- Piston and upper rod of a knee damper, housing its rotary valve. Heights are from the underside of the piston's floor, 2 below this part.
- Cylinder: bore 32, 160 bar; the piston must end below 27. Glide ring 2.1 wide on a 27 × 1.5 O-ring.
- Rod seal and guide: 14 f7.
- Floor: a second piece, M27 × 0.75 from 2 to 7, with a 23.99 pilot up to 9.
- Valve rotor: two opposed lobes, 23.98 across, 14 wide, from 9.6 to 19.9; 2.96 stem with a 3 × 1 O-ring. At 0° it throttles flexion and frees extension; at +35° it frees both; at -30° it shuts both.
- Pressed into the roof: the rotor's stop pin, 2 × 12, and the return spring's post, 2 × 8, at 0° and radius 8.4, from 15.1 up.
- Oil leaves the valve's room upward through two press-in check valves, 4 × 5.
- Above: a 5 mm shaft, then a 10 mm gearmotor from 46.5 up. The eye screws on with M14 × 0.75; the rod ends at 85.5.
- Load: 10.4 kN, push or pull. 600 a year.

The rotor needs a chamber true to the rod, so piston and rod are one piece, turned from 42CrMo4 bar. Rod and chamber are ground in one holding. The rod is ground to 13.95 mm, and hard chrome brings it into f7.

The gearmotor sets a bore of 10.2. At the root of the M14 thread about 52 mm² remain, so a pull of 10.4 kN gives 200 MPa.

Two pairs of opposed 2 mm ports enter the chamber, one below the glide ring for flexion and one above it for extension. Opposed ports cancel the side force on the rotor. Their angles, -5.5° and -40.5°, follow from the lobe's width and the three settings. Grooves 0.4 mm wide in the chamber's wall open them by degrees, which keeps the lobes plain, so that pressure can't turn them.

The roof is 5 mm thick, the length of the check valves. It also holds the stem's O-ring and the holes for a stop pin and the return spring's post.

The M27 thread ends in an undercut 1.2 mm wide and 27.4 mm across, from 5.8 to 7. If the thread ran right up to the step at 7, no tool could finish its last turn, and the floor would bind before it seats. The undercut leaves 3.8 mm of thread and a wall of 1.55 mm.

The part in build123d (millimetres):

```python
"""Piston rod. The hollow rod with the piston, in which the valve turns."""

import math
from build123d import *

LEAD_IN = 0.4
BORE = 32
ROD_D = 14
ROD_PLAY = 0.05
GROOVE_DEPTH = 1.2
SPANNER_D = 2.5
SPANNER_DEPTH = 2
PISTON_D = 30.5
PISTON_H = 25.5
PISTON_SEAT = 2
PISTON_STEP = 7
PISTON_ROOF = 20.5
PISTON_THREAD = 27
PISTON_RELIEF, PISTON_RELIEF_D = 1.2, 27.4  # width and diameter of the undercut in which that thread ends
CHAMBER_D = 24
LAND_D, LAND_Z0, LAND_Z1, GLIDE_T, GLIDE_GROOVE_W = 31.7, 12.6, 16.9, 1.2, 2.2
GLIDE_Z = (LAND_Z0 + LAND_Z1) / 2
ROD_TOP = 85.5
ROD_BORE = 10.2
ROD_BORE_Z = 45.5
SPINDLE_BORE = 5.5
VALVE_SHUT = -30
PORT_BORE, FLEXION_PORT, EXTENSION_PORT = 2, (-5.5, 11.3), (-40.5, 18.2)  # angle and height of each pair of opposed ports
CHECK_D = 4
CHECK_L = 5
CHECK_R = 9.3
CHECK_ANGLE = 135
VANE_W = 14
JOURNAL_D = 3
JOURNAL_Z = 27
METER_W, METER_D = 0.4, 10  # the grooves' width, and the round of their ends
FLEXION_FROM, FLEXION_SWEEP, FLEXION_OFFSET, FLEXION_R = -75, 53, 1.5, 8.45  # the flexion groove is eccentric, and 0.26 deep under the lobe's edge at rest
EXTENSION_GROOVE, EXTENSION_DEPTH = -46, 0.65  # the extension groove is a crescent
POST_D = 2
POST_L = 8
ROD_POST_R = 8.4
ROD_POST_Z = 15.1
HOME_PIN_R = 9.8
HOME_PIN_DEPTH = 3.3
HOME_PIN_ANGLE = VALVE_SHUT - math.degrees(math.asin((VANE_W + POST_D) / 2 / HOME_PIN_R))
STEM_GLAND_D, STEM_GLAND_H = 4.7, 1.4  # the O-ring stands in the roof, squeezed 13%, and rubs on the thin stem with about 2 N mm, 7 at break-out


def sideways(side, x, y, z):
    """A place on the right (1) or left (-1), x from the middle, whose z points outward."""
    return Plane((side * x, y, z), (0, 1, 0), (side, 0, 0)).location


def downward(x, y, z):
    return Location((x, y, z), (180, 0, 0))


def polar(r, angle, z):
    return Rot(0, 0, angle) * Pos(r, 0, z)


def half_section(*points):
    """The half section of a round piece about z, through (diameter, z) or (diameter, z, chamfer)."""
    with BuildSketch(Plane.XZ) as section:
        Polygon(*[(p[0] / 2, p[1]) for p in points], align=None)
        for d, z, size in (p for p in points if len(p) > 2):
            chamfer(section.vertices().sort_by_distance((d / 2, z, 0))[0], size)
    return section.sketch


def groove(d0, d1, z0, z1):
    return half_section((d0, z0), (d1, z0), (d1, z1), (d0, z1))


def flexion_way():
    """The middle line of the flexion groove's round: an eccentric arc, so that the groove deepens slowly from its tip to the port."""
    return polar(-FLEXION_OFFSET, FLEXION_FROM, 0) * Edge.make_circle(FLEXION_R, end_angle=FLEXION_SWEEP)


d = ROD_D - ROD_PLAY
with BuildPart() as rod:
    revolve(half_section((PISTON_THREAD, PISTON_SEAT), (PISTON_D, PISTON_SEAT), (PISTON_D, LAND_Z0), (LAND_D, LAND_Z0), (LAND_D, LAND_Z1), (PISTON_D, LAND_Z1), (PISTON_D, PISTON_H, LEAD_IN), (d, PISTON_H),
                         (d, ROD_TOP, 0.45), (ROD_BORE, ROD_TOP, 0.2), (ROD_BORE, ROD_BORE_Z), (SPINDLE_BORE, ROD_BORE_Z), (SPINDLE_BORE, JOURNAL_Z - 0.5), (JOURNAL_D, JOURNAL_Z - 0.5),
                         (JOURNAL_D, PISTON_ROOF + STEM_GLAND_H), (STEM_GLAND_D, PISTON_ROOF + STEM_GLAND_H), (STEM_GLAND_D, PISTON_ROOF, 0.3), (CHAMBER_D, PISTON_ROOF),
                         (CHAMBER_D, PISTON_STEP, 0.2), (PISTON_RELIEF_D, PISTON_STEP), (PISTON_RELIEF_D, PISTON_STEP - PISTON_RELIEF),
                         (PISTON_THREAD, PISTON_STEP - PISTON_RELIEF)))
    revolve(groove(BORE - 2 * (GLIDE_T + GROOVE_DEPTH), BORE, GLIDE_Z - GLIDE_GROOVE_W / 2, GLIDE_Z + GLIDE_GROOVE_W / 2), mode=Mode.SUBTRACT)
    for r, angle, depth in ((HOME_PIN_R, HOME_PIN_ANGLE, HOME_PIN_DEPTH), (ROD_POST_R, 0, ROD_POST_Z + POST_L - PISTON_ROOF)):
        with Locations(polar(r, angle, 0) * downward(0, 0, PISTON_ROOF)):
            Hole(POST_D / 2, depth)
    for angle, z in (FLEXION_PORT, EXTENSION_PORT):
        with PolarLocations(0, 2, angle):
            with Locations(sideways(1, PISTON_D / 2, 0, z)):
                Hole(PORT_BORE / 2, PISTON_D - CHAMBER_D)
    for turn in (0, 180):
        with BuildSketch(Plane.XY.offset(FLEXION_PORT[1])):
            SlotArc(Rot(0, 0, turn) * flexion_way(), METER_D)
        extrude(amount=METER_W / 2, both=True, mode=Mode.SUBTRACT)
        with Locations(polar((CHAMBER_D - METER_D) / 2 + EXTENSION_DEPTH, EXTENSION_GROOVE + turn, EXTENSION_PORT[1])):
            Cylinder(METER_D / 2, METER_W, mode=Mode.SUBTRACT)
    with Locations((0, 0, PISTON_H)):
        with PolarLocations(CHECK_R, 2, CHECK_ANGLE):
            Hole(CHECK_D / 2, CHECK_L)
        with PolarLocations(CHAMBER_D / 2, 2, CHECK_ANGLE - 90):
            Hole(SPANNER_D / 2, SPANNER_DEPTH)

result = rod.part
```
